- Rear half of a camera case that tilts by 95° under a drone's nose.
- Datum: tilt axis along x; lens looks along +z; mm.
- Front half: joint at z 0, rim 23.6 x 15.2. Its two screw bosses, 3.4 across at (±6.9, 0), stand 0.4 past the joint into this half.
- Screws: tapping, 1.4 x 4, driven from behind.
- Pivots: fixed spigots, 4.0 across, along x; they are pushed in from both sides once the case is screwed shut.
- A fixed wall stands 7.9 behind the tilt axis. This half must not touch it as the camera turns.
- A flat ribbon, 0.2 thick, leaves to the rear at y 3.1.
- Loads: finger force on the tilt and the pull of the ribbon.
- 200,000 a year, 0 to 40 °C.

A square back would hit the wall. A box as high as the front half and 7 mm deep has corners 10.3 mm from the axis, and the wall is at 7.9 mm. So the back is part of a drum round the tilt axis, with a radius of 7.6 mm. It keeps the same 0.3 mm from the wall at every angle.

I mould it in ABS with 1 mm walls, parted at its rim. Half holes for the spigots lie on that rim, so no slides are needed.

Each screw sits in a well 5.1 mm across. The head's seat is at z -1.4, inside the drum's outline. On the other side a recess 0.4 mm deep takes the front half's boss and lines the halves up, which leaves 1 mm of plastic under the head.

The ribbon leaves through a slot 6.8 mm wide and 1.4 mm high.

CAD program (OpenSCAD, mm):

```openscad
// Camera back.

$fn = 96;

WALL = 1.0;
DRAFT = 1.0;
RIB_DRAFT = 0.6;
CLEAR_D = 1.7;
HEAD_ROOM_D = 3.1;
BOSS_D = 3.4;
WELL_D = HEAD_ROOM_D + 2 * WALL;
CAMERA_X = 11.8;
CAMERA_R = 7.6;
CAMERA_SCREW_X = 6.9;
SPIGOT_D = 4.0;
CORNER_R = 2.6;
eps = 0.01;

// A rounded block, x by y across and with corners of radius r at z = 0,
// drawn from z0 down to z1 and narrowing by the draft on its way.
module prism(x, y, r, z0, z1, inset = 0) {
    h = z0 - z1;
    hull()
        for (i = [-1, 1], j = [-1, 1])
            translate([i * (x / 2 - r), j * (y / 2 - r), z1])
                cylinder(h = h, r1 = r - inset - h * tan(DRAFT), r2 = r - inset);
}

// A boss that is d across at z1, its tip, and thicker at z0.
module post(x, y, d, z0, z1, draft = RIB_DRAFT) {
    translate([x, y, z0])
        cylinder(h = z1 - z0, r1 = d / 2 + (z1 - z0) * tan(draft), r2 = d / 2);
}

module pin(x, y, d, z0, z1) {
    post(x, y, d, z0, z1, 0);
}

// A feature and its mirror image on the other flank.
module pair() {
    children();
    mirror([1, 0, 0]) children();
}

module camera_back_body(depth) {
    intersection() {
        rotate([0, 90, 0]) pin(0, 0, 2 * (CAMERA_R - depth), -20, 20);
        prism(2 * CAMERA_X, 2 * (CAMERA_R + 0.3), CORNER_R, depth, -9, depth);
    }
}

module camera_bore() {
    rotate([0, 90, 0]) pin(0, 0, SPIGOT_D + 0.2, -20, 20);
}

module ribbon_slot() {
    translate([-3.4, 2.4, -10]) cube([6.8, 1.4, 7]);
}

difference() {
    union() {
        difference() {
            camera_back_body(0);
            camera_back_body(WALL);
            camera_bore();
            ribbon_slot();
        }
        // screw wells, each with a recess that takes the front's boss
        pair() post(CAMERA_SCREW_X, 0, WELL_D, -CAMERA_R + 0.7, 0);
    }
    pair() {
        post(CAMERA_SCREW_X, 0, HEAD_ROOM_D, -9, -1.4);
        pin(CAMERA_SCREW_X, 0, CLEAR_D, -2, eps);
        pin(CAMERA_SCREW_X, 0, BOSS_D + 0.15, -0.4, eps);
    }
}
```
